- This link curls a finger's middle joint as the knuckle closes. Both turn through about 90°.
- Coordinates with the finger straight: x from the knuckle axis toward the tip, z toward the back.
- Fixed pin, 2 mm, on the housing: x −2.46, z −3.15.
- Moving pin, 2 mm, on the middle segment: x 32.17, z 6.83. It stands 4 mm from the middle joint, which lies at x 35, z 4.
- The link turns on both pins.
- It must pass a 3 mm axle on the knuckle axis and a 2 mm pin in the middle joint, at every angle.
- Lane: 1.6 mm wide, between flat walls.
- Load: about 300 N of compression in a clenched fist.
- Lightly greased, indoors; 480 a year.

The pins are 36.0 mm apart, and a plain straight bar between them fails twice. With the finger straight its 2.6 mm width would cut about 0.45 mm into the knuckle axle; with the finger closed it would foul the middle joint's pin by about 0.5 mm. So the bar bows 1.7 mm to one side near the first eye and 0.8 mm to the other near the second.

The bow costs bending. On a section of 2.6 × 1.2 mm, 300 N gives 96 MPa direct and 300 × 1.7 / 1.35 = 378 MPa in bending. Hardened stainless 420 bears that; nylon or soft steel would not be safe here. The thickness of 1.2 mm leaves 0.2 mm to each wall, and the walls steady the bar against buckling.

The link is flat, so it is cut by laser, reamed to 2.05 mm in its 4.2 mm eyes, and hardened.

The model, in build123d:

```python
"""Long first link. The fixed pin's eye lies at the origin, x runs to the moving pin's eye, and y points to the finger's back."""

import math
from bisect import bisect
from collections import namedtuple
from itertools import accumulate
from build123d import *

PLAY = 0.25  # between printed faces that move
RUN = 0.05
PIN = 2
Digit = namedtuple("Digit", "name at fan droop roll rest first middle tip sizes")
FULL, SLIM = ((16.5, 16), (15, 14.5), (13.8, 13.4)), ((13, 14.4), (12.4, 13.4), (11.8, 13))  # width, height at root and joints
DIGITS = (
    Digit("index", (-128, 24, -11), 8.5, 14, 0, 18, 35, 23, 16, FULL),
    Digit("middle", (-132, 6.5, -11), 0, 11.5, 0, 18, 35, 28, 16, FULL),
    Digit("ring", (-129.5, -12.5, -11), -7.5, 10.5, 0, 18, 31, 28, 16, FULL),
    Digit("little", (-124.5, -29.5, -13.3), -13.5, 16, 0, 18, 25, 19, 12.5, SLIM),
    Digit("thumb", (-89, 19.5, -32.5), 5, 36, 82, -31, 33, 0, 23.5, ((20, 24), (15, 14.5), (15, 14.5))),  # placed by its worm, whose axis it swings about
)
RISE = 4
FULLNESS = 2.7
LINK_T = 1.2
LINK_RADIUS, LINK_ANGLE, ANCHOR_ANGLES, EYE, LINK_W = 4, 135, (-146, -40), 2.1, 2.6  # anchors of a finger and of the thumb
TONGUE_HALF = 3.4
LOBE = 6.1
BUFFER_T, BUFFER_FOOT, BUFFER_SIZES = 2, 4.25, ((15.6, 15.6), (14, 14.8), (15, 18))  # the rubber stop on the back of a joint
ADD = Mode.ADD
CUT = Mode.SUBTRACT


def polar(radius, angle, about=(0, 0)):
    return about[0] + radius * math.cos(math.radians(angle)), about[1] + radius * math.sin(math.radians(angle))


def both(half, about=0):
    return about - half, about + half


def outline(points, radius=0, mode=ADD):
    """A polygon in the open sketch, with rounded corners if wanted."""
    face = Face(Wire.make_polygon(points))
    add(face.fillet_2d(radius, face.vertices()) if radius else face, mode=mode)


def disc(radius, centre=(0, 0), mode=ADD):
    with Locations(centre):
        Circle(radius, mode=mode)


def bar(a, b, width, mode=ADD):
    with Locations(((a[0] + b[0]) / 2, (a[1] + b[1]) / 2)):
        SlotCenterToCenter(math.dist(a, b), width, rotation=math.degrees(math.atan2(b[1] - a[1], b[0] - a[0])), mode=mode)


def section(x, y0, y1, z0, z1, n, mid, half_side=0):
    """The outline across x: y0 to y1 wide at height mid, z0 to z1 high. n: 2 is an ellipse, 6 nearly square."""
    y, half, edges, spans = (y0 + y1) / 2, (y1 - y0) / 2, [], 10
    for high in (z1 - mid, z0 - mid):
        turns = [k * math.pi / 400 for k in range(401)]
        fine = [(x, y + half * math.copysign(abs(math.cos(t)) ** (2 / n), math.cos(t)), mid + high * (abs(math.sin(t)) ** (2 / n) if 0 < k < 400 else 0)) for k, t in enumerate(turns)]
        run = [0, *accumulate(map(math.dist, fine, fine[1:]))]
        spots = [(bisect(run, s := run[-1] * k / spans) - 1, s) for k in range(1, spans)]
        points = [fine[0], *(tuple(a + (b - a) * (s - run[i]) / (run[i + 1] - run[i]) for a, b in zip(fine[i], fine[i + 1])) for i, s in spots), fine[-1]]
        ways = [(0, 0, math.copysign(run[-1] / spans, way * high)) for way in (1, -1)]
        edges.append(Edge.make_spline([Vector(p) for p in points], [Vector(w) for w in ways], parameters=list(range(spans + 1)), scale=False))
    return Wire([edges[half_side < 0], Edge.make_line((x, y0, mid), (x, y1, mid))] if half_side else edges)


def make_bar(length, thick, holes, bows=(0, 0), width=LINK_W):
    """A rod or link, flat, from an eye at the origin along x; it bows to pass the joints' dowels."""
    reach = 3.2
    path = [(0, 0), (reach, bows[0]), (length - reach, bows[1]), (length, 0)] if any(bows) else [(0, 0), (length, 0)]
    with BuildPart() as part:
        with BuildSketch():
            for a, b in zip(path, path[1:]):
                bar(a, b, width)
            for eye in (path[0], path[-1]):
                disc(holes / 2 + EYE - PIN / 2, eye)
                disc((holes + RUN) / 2, eye, CUT)
        extrude(amount=thick / 2, both=True)
    return part.part


THUMB = DIGITS[4]
PUSHED, PUSHING = polar(LINK_RADIUS, LINK_ANGLE), polar(LINK_RADIUS, -LINK_ANGLE)  # a link's dowels, from the joint that they stand by


def anchor_angle(digit):
    return ANCHOR_ANGLES[digit is THUMB]


def row(x, size, z=0, squeeze=1.0):
    return (x, *both(size[0] / 2 * squeeze), *both(size[1] / 2 * squeeze, z), FULLNESS, z)


def make_buffer(size):
    """An arch of rubber that stops a joint when it straightens. It lies flat on z = 0; y points to the finger's back."""
    with BuildPart() as part:
        with BuildSketch():
            add(Plane.YZ.to_local_coords(Face(section(*row(0, size)))))
            outline([(-10, -10), (10, -10), (10, BUFFER_FOOT), (-10, BUFFER_FOOT)], mode=CUT)
            Rectangle(2 * (TONGUE_HALF + PLAY), 2 * (LOBE + 0.15), mode=CUT)
        extrude(amount=BUFFER_T)
    return part.part


def first_link_eyes(digit):
    return polar(LINK_RADIUS, anchor_angle(digit) + digit.rest), (digit.first + PUSHED[0], RISE + PUSHED[1])


def second_link_eyes(digit):
    return PUSHING, (digit.middle + PUSHED[0], PUSHED[1])


def make_first_link(digit):
    return make_bar(math.dist(*first_link_eyes(digit)), LINK_T, PIN, (0.6 if digit is THUMB else -1.7, 0.8))


def make_second_link(digit):
    return make_bar(math.dist(*second_link_eyes(digit)), LINK_T, PIN, (-0.8, 0.8))


long_first_link, long_second_link, large_buffer, small_buffer, thumb_buffer = make_first_link(DIGITS[0]), make_second_link(DIGITS[1]), *map(make_buffer, BUFFER_SIZES)

result = long_first_link
```
